- Hand knob that tightens the tilt hinge of a small lamp stand.
- It turns an M5 × 30 hexagon bolt (head 8 mm across flats, 3.5 high) and sits between the bolt's head and the hinge's cheek.
- Datum: the cheek's outer face. The fixed nut starts 15.5 mm behind it and is 4.7 mm thick; the bolt must pass right through the nut.
- The cheek is round, 7.5 mm radius about the bolt.
- Below the knob, the stand's top face lies 10.8 mm from the bolt axis and extends 9 mm out from the cheek.
- Clamping force 300 N, which takes about 0.5 N m to reach with bare fingers.
- Bolt and knob are joined for good at assembly with a hand press.
- 100,000 a year, indoors.

The bolt's length sets the main size. Of its 30 mm, 15.5 + 4.7 mm are needed to pass the nut, so its head may sit at most 9.8 mm from the cheek. I put the seat at 8.5 mm, and the thread shows 1.3 mm behind the nut.

ABS is enough. The bolt bears on its washer face, 6.9 mm across, so under the head 300 N on about 15 mm² is 20 MPa, about half the yield stress of ABS. Left tight for long, the face creeps in a little and the knob needs tightening again. The knob is moulded with a straight pull, and core pins from both ends meet at the seat.

A hexagon pocket 8.2 mm across turns the bolt. Six small ribs in it leave 7.7 mm, so the head crushes them as it is pressed in and stays put.

Two wings reach 9 mm from the axis, but a finger presses about 6 mm out on their flat sides, so 0.5 N m takes about 42 N on each wing. Their tips sweep a 10.4 mm radius and just clear the stand's top. They start 4 mm out from the cheek.

The part in OpenSCAD (millimetres):

```openscad
// Wing knob.

$fn = 96;
eps = 0.01;

DRAFT = 1;
SEAT_DRAFT = 0.5;
PLAY = 0.2;  // of the hexagon pocket over the bolt's head, across flats
BOLT_AF = 8;
BOLT_HOLE = 5.3;
CRUSH_AF = 7.7;
KNOB_D = 12.5;
KNOB_L = 13;
KNOB_SEAT = 8.5;
WING_L = 9;
WING_T = 2.4;
WING_Z = 4;
WING_R = 1;      // rounding of the wing's tip
WING_ROOT = -2;  // y at which the wing's sloping side meets x = 0

back = KNOB_D / 2 - 0.3;

// A drafted pin or hole, full size at z0 and narrower at z1.
module post(d, z0, z1) {
    h = abs(z1 - z0);
    translate([0, 0, z0])
        rotate([z1 < z0 ? 180 : 0, 0, 0])
            cylinder(h = h, d1 = d, d2 = d - 2 * h * tan(DRAFT));
}

// A pocket that keys a nut or a bolt's head, and grips it between six crush ribs.
// It opens at z0 and has its floor at z1.
module hexagon_seat(af, z0, z1) {
    r = (af + PLAY) / 2;
    difference() {
        children();
        translate([0, 0, z1])
            cylinder(
                h = z0 - z1 + eps,
                r1 = (r - (z0 - z1) * tan(SEAT_DRAFT)) / cos(30),
                r2 = r / cos(30),
                $fn = 6
            );
    }
    for (a = [30 : 60 : 330])
        rotate([0, 0, a])
            translate([CRUSH_AF / 2 + 0.5, 0, 0])
                post(1, z1 - eps, z0 - 1);
}

// The rounded corners at x = 0 lie within the knob.
module wing() {
    slope = atan2(back - WING_T - WING_ROOT, WING_L);
    hull()
        for (x = [0, WING_L - WING_R])
            for (y = [WING_ROOT + x * tan(slope) + WING_R / cos(slope), back - WING_R])
                translate([x, y, 0])
                    post(2 * WING_R, WING_Z, KNOB_L);
}

module knob() {
    difference() {
        hexagon_seat(BOLT_AF, KNOB_L, KNOB_SEAT)
            union() {
                post(KNOB_D - 1, WING_Z + eps, 0);
                post(KNOB_D, WING_Z, KNOB_L);
                wing();
                rotate([0, 0, 180]) wing();
            }
        post(BOLT_HOLE + 0.3, -eps, KNOB_SEAT + eps);
    }
}

knob();
```
